- Purpose: turn the tilt wheel of a hand-cranked table, and hold the head wherever the crank is released.
- Datum: middle of the mesh, distances along the shaft.
- Tilt wheel: bronze, module 3, spaced for 48 teeth, one tooth a turn; centre distance 89.5 mm.
- Drive: a bronze wheel, bore 20 mm, hub from 128 to 148 mm, with a 6 mm keyway.
- Bearings: 16 mm bush from −56 to −40; 20 mm bush from 175 to 200; 20 mm thrust bearings at 148 to 158 and 200 to 210; M20 × 1 lock nut from 210 to 220.
- Room: a 42 mm bore round the worm.
- Load: lifting takes 300 Nm at the tilt wheel. Forced against a stop, the shaft sees 75 Nm and 22 kN of thrust before a clutch slips. Against the level stop, the drive's own worm then also pushes its wheel down with 2.1 kN and sideways with 2.6 kN, and tips it with 26 Nm.
- Turned slowly by hand, in grease.
- 40 a year, for decades of use.

Holding the load decides the thread. A single start on a 34.4 mm pitch diameter has a lead angle of 5°, so the worm cannot be driven back while friction stays above tan 5° × cos 20° = 0.08.

Worm and shaft are one piece, turned from 31CrMoV9. Nitriding gives a hard flank against bronze with little distortion. The journals are then ground and the flanks polished.

The thread is 56 mm long and 40.4 mm across, 0.8 mm clear of its bore all round. The shaft beside it is 26 mm, just under the thread's 26.9 mm root, so the tool runs out freely.

At 128 mm the shaft steps down to 20 mm. The lock nut draws wheel and thrust bearings against that shoulder. The weakest section under torque is at the keyway, where a 16.5 mm circle of steel remains: 16 × 75,000/(π × 16.5³) = 85 MPa.

Thrust bends the shaft much harder. Against the level stop, 22 kN acts 17.2 mm off the axis, and the flanks push the worm down with 22 × tan 20° = 8 kN. The drive pushes its wheel down too. With the bushes' middles 235.5 mm apart, the 20 mm bush then carries (22 × 17.2 + 8 × 48 + 2.1 × 186 − 26)/235.5 = 4.8 kN. At the near end of the keyway, 58.5 mm from that bush's middle and 9 mm from the wheel's, this makes 4.8 × 58.5 − 2.1 × 9 + 26 = 288 Nm. The sideways forces nearly cancel there and bring it to 290 Nm, and on the same circle 32 × 290,000/(π × 16.5³) = 660 MPa. With the torque it comes to √(660² + 3 × 85²) = 676 MPa. The steel yields at about 800 MPa, so the shaft holds, but with a factor of only about 1.2: the clutch must not be set tighter.

CAD program (CadQuery, mm):

```python
"""Tilt worm."""

import math
import cadquery as cq


def tan(angle):
    return math.tan(math.radians(angle))


def steps(z, *rungs, edge=0.5):
    """Outline of a stepped shaft from (diameter, end) rungs, with its edges broken."""
    points, sizes = [], [None, *(d for d, _ in rungs), None]
    for before, (d, end), after in zip(sizes, rungs, sizes[2:]):
        first, last = (edge * (other is None or (d - other) / edge > 2) for other in (before, after))
        points += [(d / 2 - first, z), (d / 2, z + first), (d / 2, end - last), (d / 2 - last, end)]
        z = end
    return list(dict.fromkeys(points))


class Worm:
    """A right-hand worm, 20 degrees."""

    def __init__(self, module, starts, helix, length):
        self.starts, self.length = starts, length
        self.lead = math.pi * module * starts / math.cos(math.radians(helix))
        self.worm_r = self.lead / tan(helix) / math.tau
        self.worm_d = 2 * (self.worm_r + module)
        self.depth = 2.25 * module
        self.root_width = self.lead / starts / 2 - 2.5 * module * tan(20)


SLIP = 0.03
TILT_GEAR = Worm(3, 1, 5, 56)
STEP_X = 190
INPUT_X = 138
NOSE_X = -40
REDUCER_X = INPUT_X - 10
CARRIER_END = STEP_X + 20


def turn(outside):
    (_, z0), (_, z1) = outside[0], outside[-1]
    return (
        cq.Workplane("XZ")
        .polyline([(0, z0), *outside, (0, z1)])
        .close()
        .revolve(360, (0, 0, 0), (0, 1, 0))
    )


def cut_thread(body, gear):
    """The worm's groove about z = 0, where a crest points along +x."""
    root, pitch = gear.worm_d / 2 - gear.depth, gear.lead / gear.starts
    half, deep = gear.root_width / 2, gear.depth + 0.3
    helix = cq.Wire.makeHelix(gear.lead, gear.lead, root)
    one = (
        cq.Workplane("XZ")
        .polyline([(root, -half), (root + deep, -half - deep * tan(20)), (root + deep, half + deep * tan(20)), (root, half)])
        .close()
        .sweep(cq.Workplane(obj=helix), isFrenet=True)
    )
    reach = math.ceil(gear.length / 2 / pitch + 0.5)
    for k in range(-reach - gear.starts, reach):
        body = body.cut(one.translate((0, 0, (k + 0.5) * pitch)))
    return body


def cut_keyway(body, floor, z, width, length):
    slot = (
        cq.Workplane(cq.Plane(origin=(floor, 0, z), xDir=(0, 0, 1), normal=(1, 0, 0)))
        .slot2D(length, width)
        .extrude(width)
    )
    return body.cut(slot)


TILT_WORM = steps(NOSE_X - 16, (16 - SLIP, NOSE_X + 1), (26, -TILT_GEAR.length / 2), (TILT_GEAR.worm_d, TILT_GEAR.length / 2), (26, REDUCER_X),
                  (20 - SLIP, CARRIER_END - 2), (20, CARRIER_END + 13))
TILT_KEY = (6.5, INPUT_X, 6, 18)  # floor, middle, width and length of the seat for a DIN 6885 key

worm = turn(TILT_WORM)
worm = cut_thread(worm, TILT_GEAR)
worm = cut_keyway(worm, *TILT_KEY)

result = worm
```
